- One sheet of the stator core in a four-pole, three-phase, 50 Hz motor; 120 sheets make a 60 mm stack.
- Datum: motor axis.
- Rotor: 49.5 mm across, with 0.25 mm of air all round.
- Frame: aluminium, 90 mm H7 bore, heated to about 180 °C for fitting. It should grip the core by at least 0.06 mm when cold.
- Winding: 24 equally spaced coil sides, each of 100 wires 0.53 mm over the enamel, put in from the bore. Film 0.35 mm thick lines each slot.
- The stack is handled and wound before varnish bonds it, so the sheets must already hold together.
- Torque on the whole core: 0.51 N m.
- 600,000 a year.

At 600,000 a year a progressive die pays, fed with M400-50A electrical steel that comes insulated. Sheets 0.5 mm thick make up the stack and limit eddy currents.

The bore is 50 mm: the rotor plus two gaps. The outside is 90.1 mm, allowed to grow by 0.095 mm as the die wears, so the fit stays between 0.065 and 0.195 mm tight.

Teeth are parallel, 3.2 mm wide, so the flux density stays even along them. The slots widen outward to a floor 37 mm from the axis, leaving an 8 mm yoke. Their 2.2 mm mouths let the wires in a few at a time and keep most of the bore as steel.

Six half-sheared pegs, 3 mm across and 0.25 mm high, press into the next sheet with 0.02 mm grip. They sit behind teeth, where the steel is deepest.

The model, in CadQuery:

```python
"""Stator lamination."""

import math
import cadquery as cq

SHEET_T = 0.5
STATOR_D = 90.1
STATOR_BORE = 50
SLOTS, SLOT_MOUTH, SLOT_TOP, SLOT_FLOOR, SLOT_CORNER, TOOTH_W = 24, 2.2, 26, 37, 2, 3.2
INTERLOCKS, INTERLOCK_R, INTERLOCK_D, INTERLOCK_H, INTERLOCK_GRIP = 6, 41, 3, 0.25, 0.02  # half-sheared pegs lock each sheet into the next
SLOT_PITCH = 360 / SLOTS


def slope(degrees):
    return math.tan(math.radians(degrees))


def mirrored(half):
    """The corners of an outline that is symmetric about x."""
    return [(x, -y) for x, y in half] + half[::-1]


def slot_flank(r):
    """A point on the flank of a stator slot between parallel teeth."""
    return r, r * slope(SLOT_PITCH / 2) - TOOTH_W / 2 / math.cos(math.radians(SLOT_PITCH / 2))


STATOR_SLOT = mirrored([(STATOR_BORE / 2 - 1, SLOT_MOUTH / 2), (SLOT_TOP, SLOT_MOUTH / 2), slot_flank(SLOT_TOP), slot_flank(SLOT_FLOOR)])

slot = (
    cq.Workplane("XY")
    .polyline(STATOR_SLOT)
    .close()
    .extrude(SHEET_T)
    .edges("|Z")
    .edges(">X")
    .fillet(SLOT_CORNER)
)

sheet = cq.Workplane("XY").circle(STATOR_D / 2).circle(STATOR_BORE / 2).extrude(SHEET_T)
for i in range(SLOTS):
    sheet = sheet.cut(slot.rotate((0, 0, 0), (0, 0, 1), i * SLOT_PITCH))

interlock_places = cq.Workplane("XY").polarArray(INTERLOCK_R, SLOT_PITCH / 2, 360, INTERLOCKS)
pegs = interlock_places.circle((INTERLOCK_D + INTERLOCK_GRIP) / 2).extrude(SHEET_T + INTERLOCK_H)
sockets = interlock_places.circle(INTERLOCK_D / 2).extrude(INTERLOCK_H, combine=False)

result = sheet.union(pegs).cut(sockets)
```
